Design the compound gear that drives the output wheel of a small robot servo. All heights are from its foot.

- Pin: fixed steel, 1.5 mm, greased. A boss of 3.2 mm diameter comes down round it to height 7.75.
- Output wheel: 29 teeth, module 0.5, 20°, tip diameter 15.05, teeth 0.68 mm thick at the pitch circle, heights 0 to 5.2, axis 9.5 mm away. Tooth force at stall 68 N.
- Driving pinion: 9 teeth, module 0.4, 25°, tip diameter 4.52, teeth 0.68 mm thick, heights 5.65 to 9.0, axis 7.4 mm away. Tooth force 29 N.
- A 10 mm bearing on the output's axis begins at height 9.0 and overhangs this gear.
- Up to about 210 rpm, at 0 to 40 °C, indoors.
- The gear should weigh well under 1 g.

Steel would carry 68 N easily but would weigh over 2 g, so this is a glass-filled resin gear with as much tooth as the room allows. PA6-GF30 is tough under the shocks of a blocked joint.

The centres give 9 teeth at module 0.5 for the pinion and 28 at module 0.4 for the wheel. The pinion is 5.65 mm tall and covers the whole output wheel. Its roots are full arcs, with about 1 mm of resin between them and the 1.53 mm bore. The wheel's 2.9 mm face ends at height 8.55, which leaves 0.45 mm under the bearing.

The pin's boss comes lower than that, so the wheel's top is dished by 1.0 mm round it. The dish also hides three gates in a ring, which fill the wheel evenly and keep it round. I estimate 76 MPa at the roots against 110 MPa for the moist resin; a stall test must confirm it.

The model, in build123d:

```python
"""Third gear."""

import math
from collections import namedtuple
from build123d import *

def polar(radius, degrees, about=(0, 0)):
    return about[0] + radius * math.cos(math.radians(degrees)), about[1] + radius * math.sin(math.radians(degrees))


BOTTOM_H, MIDDLE_H, TOP_H = 5.1, 12.5, 4.6
SEAM_Z = BOTTOM_H + MIDDLE_H
TOP_Z = SEAM_Z + TOP_H
SKIN = 0.8
ROOM_R = 0.4
DRAFT, SHUT_DRAFT = 0.5, 4.0
Stage = namedtuple("Stage", "module pinion wheel face pressure_angle pinion_tip wheel_tip thickness pinion_root_gap")
STAGE_3 = Stage(0.4, 9, 28, 2.9, 25, 1.15, 0.8, 1.7, 0.08)
STAGE_4 = Stage(0.5, 9, 29, 5.2, 20, 1.25, 0.55, 1.7, 0.16)
BACKLASH, WHEEL_ROOT_GAP = 0.04, 0.08


def centres(stage):
    return stage.module * (stage.pinion + stage.wheel) / 2


TO_THIRD = 75
TO_SECOND = 132
THIRD_AT = polar(centres(STAGE_4), TO_THIRD)
END_PLAY = 0.2
GEAR_GAP = 0.45
Bearing = namedtuple("Bearing", "name bore d width")
UPPER_BEARING = Bearing("MR106", 6, 10, 2.5)
CEILING = TOP_Z - SKIN
UPPER_BEARING_Z = CEILING - END_PLAY - UPPER_BEARING.width
THIRD_TOP = UPPER_BEARING_Z - GEAR_GAP
THIRD_WHEEL_Z = THIRD_TOP - STAGE_3.face
OUTPUT_Z = THIRD_WHEEL_Z - GEAR_GAP - STAGE_4.face  # the third gear's foot too
DISH_R, DISH_H = 3.9, 1.0  # the wheel is dished round its pin's boss
Pin = namedtuple("Pin", "at d length boss_r foot head")
THIRD_PIN = Pin(THIRD_AT, 1.5, 16, 1.6, OUTPUT_Z, THIRD_TOP - DISH_H)
PIN_PLAY = 0.03
PIN_LEAD = 0.15
UP = (Align.CENTER, Align.CENTER, Align.MIN)
DOWN = (Align.CENTER, Align.CENTER, Align.MAX)
ABOVE = (0, 0, 1)


def level(z):
    return Plane.XY.offset(z)


def slope(height, angle=DRAFT):
    return height * math.tan(math.radians(angle))


def gear_outline(stage, teeth, addendum, depth, thickness, first_tooth):
    """Involute teeth, radial below the base circle. Each root is one arc, tangent to both flanks."""
    alpha, step = math.radians(stage.pressure_angle), 360 / teeth
    base = stage.module * teeth / 2 * math.cos(alpha)
    tip, root = stage.module * (teeth / 2 + addendum), stage.module * teeth / 2 - depth

    def lean(radius):
        return math.acos(min(base / radius, 1))

    def half_tooth(radius):
        return math.degrees(thickness / teeth + math.tan(alpha) - alpha - math.tan(lean(radius)) + lean(radius))

    def arc_bottom(radius):
        """Of the root arc that leaves the flanks at this radius."""
        gap = math.radians(step / 2 - half_tooth(radius))
        return radius * (math.cos(lean(radius)) - math.sin(gap)) / math.cos(lean(radius) + gap)

    foot = root
    for _ in range(30):
        foot += root - arc_bottom(foot)
    radii = [foot + (tip - foot) * k / 8 for k in range(9)]
    with BuildLine() as tooth:
        rise = Spline([polar(r, -half_tooth(r)) for r in radii])
        fall = Spline([polar(r, half_tooth(r)) for r in reversed(radii)])
        ThreePointArc(rise @ 1, polar(tip, 0), fall @ 0)
        ThreePointArc(fall @ 1, polar(root, step / 2), polar(foot, step - half_tooth(foot)))
    return Face(Wire([edge.rotate(Axis.Z, first_tooth + k * step) for k in range(teeth) for edge in tooth.edges()]))


def pinion_outline(stage, from_wheel):
    """A tooth points back toward the wheel."""
    depth = stage.module * stage.wheel_tip + stage.pinion_root_gap
    return gear_outline(stage, stage.pinion, stage.pinion_tip, depth, stage.thickness, from_wheel + 180)


def wheel_outline(stage, to_pinion):
    """A gap points toward the pinion."""
    depth = stage.module * stage.pinion_tip + WHEEL_ROOT_GAP
    return gear_outline(stage, stage.wheel, stage.wheel_tip, depth, math.pi - stage.thickness - BACKLASH / stage.module, to_pinion + 180 / stage.wheel)


def gear_bore(pin):
    """From the gear's foot to its upper thrust face, with a lead-in at the foot."""
    radius = (pin.d + PIN_PLAY) / 2
    with BuildPart(mode=Mode.PRIVATE) as bore:
        Cylinder(radius, pin.head - pin.foot, align=UP)
        Cone(radius + PIN_LEAD, radius, PIN_LEAD, align=UP)
    return bore.part


def gear_dish(z):
    with BuildPart(mode=Mode.PRIVATE) as dish:
        with Locations((0, 0, z)):
            Cone(DISH_R - slope(DISH_H, SHUT_DRAFT), DISH_R, DISH_H, align=DOWN)
        fillet(dish.edges().group_by(Axis.Z)[0], ROOM_R)
    return dish.part


with BuildPart() as gear:
    extrude(pinion_outline(STAGE_4, TO_THIRD), THIRD_WHEEL_Z - OUTPUT_Z, dir=ABOVE)
    extrude(level(THIRD_WHEEL_Z - OUTPUT_Z) * wheel_outline(STAGE_3, TO_SECOND), STAGE_3.face, dir=ABOVE)
    add(gear_dish(THIRD_TOP - OUTPUT_Z), mode=Mode.SUBTRACT)
    add(gear_bore(THIRD_PIN), mode=Mode.SUBTRACT)

result = gear.part
```
